At the back of a mower's frame the two side walls must be tied together, and a box of batteries and electrics needs something to lean on. Datum: x forward, z up from the ground, y = 0 on the centreline. The walls' inner faces are at y = ±311 and their rear edges at x = -382. The box's upright face is at x = -385, from z = 284 to 336, where its floor steps forward over the frame; two M8 threads in it lie at y = ±176, z = 300, and their bolts are driven from the front. The box weighs about 22 kg, and bumps triple its load to 650 N. Its weight hangs about 45 mm behind the upright face, and two more bolts hold it on the walls' top flanges, at z = 336. Drive motors reach back to x = -285. The member is joined to the walls for good. One is needed per mower, 1,000 a year, outdoors.

The box wants a flat upright face and the bolts want access from the front. Both point to a channel open forward, laser cut and folded from 3 mm S235 and welded between the walls. It is 622 mm long, to fill the space between them.

The web is 70 mm high, from z = 250 to 320, so it lies flat on the box's face from z = 288 to 314 and stays 16 mm below the box's step. The bolts have 9 mm holes 20 mm below the top edge, which leaves 17 mm to the upper leg for a socket. The legs are 45 mm deep. They give the welds length on each wall and end 55 mm behind the motors.

Strength doesn't decide the gauge. With 325 N at each bolt, 135 mm from a wall, the moment is 44 N m on about 10,100 mm³, or 4 MPa. The box's overhang also presses the web forward: 650 N x 45 mm, held over the 36 mm between these bolts and the walls' tops, makes about 810 N. That is 55 N m on about 3,000 mm³, or 18 MPa. Both together come to about 23 MPa, a tenth of the 235 MPa at which S235 yields.

The part in FreeCAD (millimetres):

```python
"""Rear member. A channel, open forward, that the box leans on.
Here x = 0 is the web's rear face, which is x = -385 in the brief; y and z are the brief's."""

import FreeCAD as App
import Part
from FreeCAD import Vector

X = Vector(1, 0, 0)
DECK_T = 3
FRAME_T = 4
BEND_R = {DECK_T: 3}
CLEAR = {8: 9}
WALL_Y = 315
WALL_IN = WALL_Y - FRAME_T
REAR_MEMBER_Z = (250, 320)
REAR_MEMBER_LEG = 45
BOX_BOLT_BACK = (176, 300)


def rounded_block(x, low, high, r):
    """A block from x to the ends of the legs, with its two long rear edges rounded."""
    block = Part.makeBox(REAR_MEMBER_LEG - x, 2 * WALL_IN, high - low, Vector(x, -WALL_IN, low))
    rear = [e for e in block.Edges
            if abs(e.CenterOfMass.x - x) < 1e-4 and abs(e.Length - 2 * WALL_IN) < 1e-4]
    return block.makeFillet(r, rear)


def holes(centres, d, reach=20):
    """Holes through what lies within reach of the plane x = 0."""
    return [Part.makeCylinder(d / 2, 2 * reach, Vector(-reach, y, z), X) for y, z in centres]


low, high = REAR_MEMBER_Z
r = BEND_R[DECK_T]
member = rounded_block(0, low, high, r + DECK_T)
member = member.cut(rounded_block(DECK_T, low + DECK_T, high - DECK_T, r))
member = member.cut(holes([(s * BOX_BOLT_BACK[0], BOX_BOLT_BACK[1]) for s in (1, -1)], CLEAR[8]))

result = member.removeSplitter()
Part.show(result)
```
